A boat thruster's propeller, 109 mm across, turns inside this ring and drives water both ways through it. The ring hangs from a plate with a round saddle, 121 mm in diameter and up to 43 mm wide, that supports it over nearly 40 mm of length; two M4 screws come down through the saddle's crown, 10 mm ahead of and behind its middle, and their tips reach 4 mm past its surface. Groundings put 150 N on the ring's lowest point, aft or sideways, in salt water with sand; the yearly need is 500.

The saddle sets the outside at 121 mm and the length at 40 mm; the bore is mine to choose. At 113 mm it clears the blade tips by 2 mm and leaves a 4 mm wall, just enough for the screws to use their whole reach and end flush with the bore.

150 N aft at the bottom makes 150 × 121 = 18 N m at the saddle. With the ring prying on the saddle's end, the farther screw pulls with about 550 N, which 4 mm of aluminium thread holds. Sideways, the 40 × 4 mm section bends at about 110 MPa where the screw holes cut it, well within 6061-T6.

I turn it from tube and drill and tap the two holes in a jig; anodising protects it. Water enters from either end, so both inner edges are rounded to 3.2 mm. The outer edges get 0.7 mm, which uses up nearly all of the wall's end face.

CAD program (FreeCAD, mm):

```python
"""Duct, built about z, which points aft; +Y is up, toward the plate.

DUCT_MID and DUCT_SCREW_AT are measured along the ring's axis from the plate's rear end; the solid is centred on the ring's middle.
"""

import FreeCAD as App
import Part
from FreeCAD import Vector

DUCT_D, DUCT_BORE, DUCT_L = 121, 113, 40
DUCT_MID = -19.5
DUCT_OUTER_R, DUCT_INNER_R = 0.7, 3.2
DUCT_SCREW_PITCH = 20
DUCT_SCREW = (4, 10)
DUCT_SCREW_AT = [(DUCT_MID + i * DUCT_SCREW_PITCH / 2, 0) for i in (-1, 1)]


def rims(part, d, z):
    """The circular edges of diameter d at height z."""
    return [e for e in part.Edges if isinstance(e.Curve, Part.Circle) and abs(2 * e.Curve.Radius - d) < 1e-3 and abs(e.Curve.Center.z - z) < 1e-3]


base = Vector(0, 0, -DUCT_L / 2)
duct = Part.makeCylinder(DUCT_D / 2, DUCT_L, base)
duct = duct.cut(Part.makeCylinder(DUCT_BORE / 2, DUCT_L, base))
for z in (-DUCT_L / 2, DUCT_L / 2):
    duct = duct.makeFillet(DUCT_OUTER_R, rims(duct, DUCT_D, z))
    duct = duct.makeFillet(DUCT_INNER_R, rims(duct, DUCT_BORE, z))
for x, _ in DUCT_SCREW_AT:
    duct = duct.cut(Part.makeCylinder(DUCT_SCREW[0] / 2, DUCT_D, Vector(0, 0, x - DUCT_MID), Vector(0, 1, 0)))

result = duct
Part.show(result)
```
